- Airtight roof over a window robot's vacuum chamber, and seat of its fan.
- Origin midway between the discs; z above the glass. All but the fan and the sensor tube repeats turned by 180°.
- Base rib: 1.8 mm thick at its foot and 1.4 mm at its top, top at z = 27, its middle 2.7 mm outside a belt round circles (x, y, r) (0, 0, 42), (50, 42, 6.5), (50, 64, 6.5), (0, 72.5, 30), hollowed by R10 at (51, 18). Gasket: 1.8 x 2 mm. Behind each motor its lead's grommet fills a notch in the rib; the grommet's cheeks end at z = 24.7.
- Posts of 6 mm, tops at z = 28.2: (55.5, 25.5), (41.5, 89.5), (-19.5, 106), (-43, 49.5).
- Inside: gearboxes up to z = 43.5; motors of 24.4 mm along x, from x = 21 to 54, at y = 52.9, z = 36.5.
- Impeller: 65 mm, eye at z = 27; outer face an arc of R26.7 about r = 36, z = 10.
- Fan plate on z = 46, with a 74.9 mm spigot; four screws at radius 42 mm, 40°, 115°, 220°, 295°.
- One 4 mm sensor tube at (0, 97).
- Fan's leads: four of 1.4 mm, 2.5 mm apart, along x at y = 49.2, z = 53.4.
- Cover: z = 55.8.
- Up to 5,500 Pa; 60,000 yearly.

A leak anywhere costs holding force, so roof, fan funnel and sealing flange are one ABS moulding, mostly 1.8 mm thick.

The roof lies at z = 46, 0.7 mm clear of the gearboxes. Only over the two motors does it rise, in round humps with 0.8 mm of clearance. Their curves also stiffen the roof against the vacuum.

A groove 2.6 mm wide straddles the base's rib. Its bottom at z = 28.6 leaves the 2 mm gasket 1.6 mm. Eight ears stand on the posts and set that squeeze. A plain skirt round the groove would pass the posts at (55.5, 25.5) and (-55.5, -25.5) by only 0.08 mm, less than two mouldings of this size vary, and the other six by 0.20 to 0.36 mm; it could jam there before the ears seat. So the skirt is hollowed to R3.4 round each post, from z = 25 up to the ear; that gives 0.4 mm and leaves the groove's outer lip at least 1 mm thick.

The funnel follows the impeller's arc at 0.8 mm, so little air slips back round the shroud, and ends in a 27 mm inlet. The fan's screws go into blind bosses, which can't leak.

The tube's hole is 3.6 mm, so the 4 mm tube seals by its own squeeze. A notched rib on the roof holds the fan's leads away from the motor. Humps, groove and funnel all leave the mould along z.

The model, in FreeCAD:

```python
"""Partition."""

import math
import FreeCAD as App
import Part
from FreeCAD import Vector

THIN = 1.8  # inner mouldings
RIB = 1.3
DRAFT = 1
DISC_Y = 72.5
SCREW_L = 9.5
SCREW_PILOT = 2.3
SCREW_CLEAR = 3.2
POST_D = 6
POST_GAP = 0.4  # between the skirt and the base's posts
CHAMBER_HALF = [(0, 0, 42), (51, 18, -10), (50, 42, 6.5), (50, 64, 6.5), (0, DISC_Y, 30)]
CHAMBER = CHAMBER_HALF + [(-x, -y, r) for x, y, r in CHAMBER_HALF]
SKIRT_Z = 25
GROOVE_Z = 28.6
FLANGE_Z = 30.2
PARTITION_Z = 46
GROOVE = (1.4, 4)
FLANGE_W = 5.4
EAR_T = 2
CHAMBER_SCREWS = [(k * x, k * y) for k in (1, -1) for x, y in [(55.5, 25.5), (41.5, 89.5), (-19.5, 106), (-43, 49.5)]]
TUBE_Y = 97
TUBE_HOLE = 3.6
TUBE_GRIP = 4
IMPELLER_T = 1.3
EYE_Z, SHROUD_CENTRE, SHROUD_R = 27, (36, 10), 28  # the shroud's section is an arc
FAN_GAP, INLET_R, FAN_ROOM_R = 0.8, 13.5, 37.5
MOUNT_SCREWS = [(42 * math.cos(math.radians(a)), 42 * math.sin(math.radians(a))) for a in (40, 115, 220, 295)]
WORM_MODULE = 0.7
WORM_D = 5.6
WHEEL_TEETH = 48
WORM_Y, WORM_Z = -(WORM_D + WHEEL_TEETH * WORM_MODULE) / 2, 36.5
MOTOR_X = 21
MOTOR_D = 24.4
MOTOR_L = 30.8
SOCKETS = {"supply": ("CM", 2, -50.2, 11, 180), "drive B": ("PH", 2, -47, 20.5, 90), "button": ("ZH", 2, -45.5, 27.7, 90), "battery": ("XH", 3, -45, 36.9, 90),
           "fan": ("XH", 4, -43, 49.2, 90), "under": ("PH", 5, -40, 62.6, 90), "lamps": ("PH", 6, -38, 76.7, 90), "drive A": ("PH", 2, 33.5, 99, 0)}
POWER_WIRE = 1.4
WIRE_PITCH = 2.5
LANE_Z = 53.4
FAN_COMB_X = -12
ENDS = (0, 180)
ORIGIN, Z_AXIS = Vector(0, 0, 0), Vector(0, 0, 1)
DRIVES = [App.Placement(ORIGIN, App.Rotation(Z_AXIS, a)) * App.Placement(Vector(0, DISC_Y, 0), App.Rotation()) for a in ENDS]


def lean(height, angle=DRAFT):
    return abs(height) * math.tan(math.radians(angle))


def peg(d, z0, z1, draft=DRAFT):
    """A post or hole of diameter d at z0 that narrows toward z1 (widens, if the draft is negative)."""
    base, direction = Vector(0, 0, z0), Vector(0, 0, math.copysign(1, z1 - z0))
    if not draft:
        return Part.makeCylinder(d / 2, abs(z1 - z0), base, direction)
    return Part.makeCone(d / 2, d / 2 - lean(z1 - z0, draft), abs(z1 - z0), base, direction)


def spread(shape, points):
    """Copies of a shape at these points, each with its -x side turned to the centre."""
    return [shape.rotated(ORIGIN, Z_AXIS, math.degrees(math.atan2(y, x))).translated(Vector(x, y, 0)) for x, y in points]


def bar(x0, x1, y0, y1, z0, z1, draft=DRAFT):
    """A rib or pocket with these limits at z0, drafted toward z1."""
    wires = []
    for z, e in ((z0, 0), (z1, lean(z1 - z0, draft))):
        corners = [(x0 + e, y0 + e), (x1 - e, y0 + e), (x1 - e, y1 - e), (x0 + e, y1 - e), (x0 + e, y0 + e)]
        wires.append(Part.makePolygon([Vector(x, y, z) for x, y in corners]))
    return Part.makeLoft(wires, True, True)


def comb(count, d, root, wires):
    """A rib along x that stands on the height root, with a notch that grips each of count wires at the height wires."""
    toward, half = math.copysign(1, wires - root), count * WIRE_PITCH / 2 + 0.8
    rib = bar(-half, half, -RIB / 2, RIB / 2, wires + toward * 1.6, root, -0.6)
    notch = bar(0.05 - d / 2, d / 2 - 0.05, -RIB, RIB, wires - toward * d / 2, wires + toward * 2, -DRAFT)
    return rib.cut([notch.translated(Vector((i - (count - 1) / 2) * WIRE_PITCH, 0, 0)) for i in range(count)])


def turned(*points):
    """A section of (radius, z) corners, revolved about z."""
    outline = Part.makePolygon([Vector(r, 0, z) for r, z in points + points[:1]])
    return Part.Face(outline).revolve(ORIGIN, Z_AXIS, 360)


def belt(circles, grow=0.0, z=0.0):
    """The outline that a taut belt takes round circles (x, y, radius), anticlockwise, moved outward by grow."""
    pairs = list(zip(circles, circles[1:] + circles[:1]))
    normals = [math.atan2(b[1] - a[1], b[0] - a[0]) - math.acos((a[2] - b[2]) / math.dist(a[:2], b[:2])) for a, b in pairs]
    at = lambda c, t: Vector(c[0] + (c[2] + grow) * math.cos(t), c[1] + (c[2] + grow) * math.sin(t), z)
    edges = []
    for (a, b), before, after in zip(pairs, normals[-1:] + normals, normals):
        sweep_by = (after - before) % math.tau if a[2] > 0 else -((before - after) % math.tau)
        edges += [Part.Arc(at(a, before), at(a, before + sweep_by / 2), at(a, after)).toShape(), Part.LineSegment(at(a, after), at(b, after)).toShape()]
    return Part.Wire(edges)


def belted(circles, grow, z0, z1, draft=DRAFT):
    return Part.makeLoft([belt(circles, grow, z0), belt(circles, grow - lean(z1 - z0, draft), z1)], True, True)


def motor_hump(grow):
    x0, x1, r = MOTOR_X - 0.9 - grow, MOTOR_X + MOTOR_L + 1.4 + grow, MOTOR_D / 2 + 0.8 + grow
    drum = turned((0, x0 - 0.3), (r, x0), (r, x1), (0, x1 + 0.3))
    drum = drum.rotated(ORIGIN, Vector(0, 1, 0), 90).translated(Vector(0, WORM_Y, WORM_Z))
    return drum.common(Part.makeBox(200, 200, 50, Vector(-100, -100, PARTITION_Z - THIN - 1 + grow)))


def motor_humps(grow):
    hump = motor_hump(grow)
    return [hump.transformed(drive.toMatrix()) for drive in DRIVES]


FUNNEL_R = SHROUD_R - IMPELLER_T - FAN_GAP
FUNNEL_LIP_Z, FUNNEL_TOP_Z = EYE_Z - 0.6, SHROUD_CENTRE[1] + FUNNEL_R


def fan_seat(grow=0.0):
    """The room that the impeller runs in, down to the inlet's lip; with grow, the same so far outside its wall."""
    r = FUNNEL_R - grow
    at = lambda t: Vector(SHROUD_CENTRE[0] + r * math.cos(t), 0, SHROUD_CENTRE[1] + r * math.sin(t))
    top = math.pi / 2
    lip = math.pi - math.asin((FUNNEL_LIP_Z - grow - SHROUD_CENTRE[1]) / r)
    funnel = Part.Arc(at(lip), at((lip + top) / 2), at(top)).toShape()
    rest = Part.makePolygon([at(top), Vector(FAN_ROOM_R + grow, 0, FUNNEL_TOP_Z - grow), Vector(FAN_ROOM_R + grow + 0.2, 0, PARTITION_Z),
                             Vector(0, 0, PARTITION_Z), Vector(0, 0, FUNNEL_LIP_Z - grow), at(lip)])
    return Part.Face(Part.Wire([funnel] + rest.Edges)).revolve(ORIGIN, Z_AXIS, 360)


roof = PARTITION_Z - THIN
# tub with its flange, ears and humps over the motors
partition = belted(CHAMBER, THIN - 0.1, FLANGE_Z, PARTITION_Z)
partition = partition.makeFillet(2.2, [e for e in partition.Edges if e.CenterOfMass.z > PARTITION_Z - 0.1])
flange = [belted(CHAMBER, FLANGE_W, FLANGE_Z - EAR_T, z) for z in (SKIRT_Z, FLANGE_Z)]
ears = spread(peg(2 * (POST_D / 2 + 1.6), FLANGE_Z - EAR_T, FLANGE_Z, 0), CHAMBER_SCREWS)
partition = partition.fuse(flange + ears).removeSplitter()
partition = partition.fuse(motor_humps(THIN)).removeSplitter()
partition = partition.cut(belted(CHAMBER, 0, SKIRT_Z, roof))
partition = partition.cut(motor_humps(0))
# groove for the gasket and the base's rib
partition = partition.cut(belted(CHAMBER, GROOVE[1], SKIRT_Z, GROOVE_Z).cut(belted(CHAMBER, GROOVE[0], SKIRT_Z, GROOVE_Z, -DRAFT)))
# funnel and blind bosses for the fan
partition = partition.fuse(fan_seat(THIN)).removeSplitter()
partition = partition.fuse(spread(peg(POST_D, PARTITION_Z - 1, PARTITION_Z - SCREW_L - 0.5), MOUNT_SCREWS)).removeSplitter()
partition = partition.cut(fan_seat())
partition = partition.cut(peg(2 * INLET_R, FUNNEL_LIP_Z, FUNNEL_LIP_Z - THIN, 0))
partition = partition.cut(spread(peg(SCREW_PILOT, PARTITION_Z, PARTITION_Z - SCREW_L + 1.2, 0), MOUNT_SCREWS))
partition = partition.cut(spread(peg(SCREW_CLEAR, FLANGE_Z - EAR_T, FLANGE_Z, 0), CHAMBER_SCREWS))
# hollow in the skirt, so that it clears the post under the ear
hollow = peg(POST_D + 2 * POST_GAP, FLANGE_Z - EAR_T, SKIRT_Z - 1, -0.6).rotated(ORIGIN, Z_AXIS, 180)  # seam outward
partition = partition.cut(spread(hollow, CHAMBER_SCREWS))
fan_comb = comb(4, POWER_WIRE, PARTITION_Z - 0.5, LANE_Z).rotated(ORIGIN, Z_AXIS, 90)
partition = partition.fuse(fan_comb.translated(Vector(FAN_COMB_X, SOCKETS["fan"][3], 0))).removeSplitter()
# socket for the sensor's tube
socket = peg(TUBE_HOLE + 2 * RIB, PARTITION_Z - 1, PARTITION_Z - TUBE_GRIP)
bore = turned((0, PARTITION_Z), (0, PARTITION_Z - TUBE_GRIP), (TUBE_HOLE / 2 - 0.05, PARTITION_Z - TUBE_GRIP), (TUBE_HOLE / 2, PARTITION_Z - 0.5), (TUBE_HOLE / 2 + 0.5, PARTITION_Z))
partition = partition.fuse(socket.translated(Vector(0, TUBE_Y, 0))).removeSplitter()
partition = partition.cut(bore.translated(Vector(0, TUBE_Y, 0))).removeSplitter()

result = partition
Part.show(result)
```
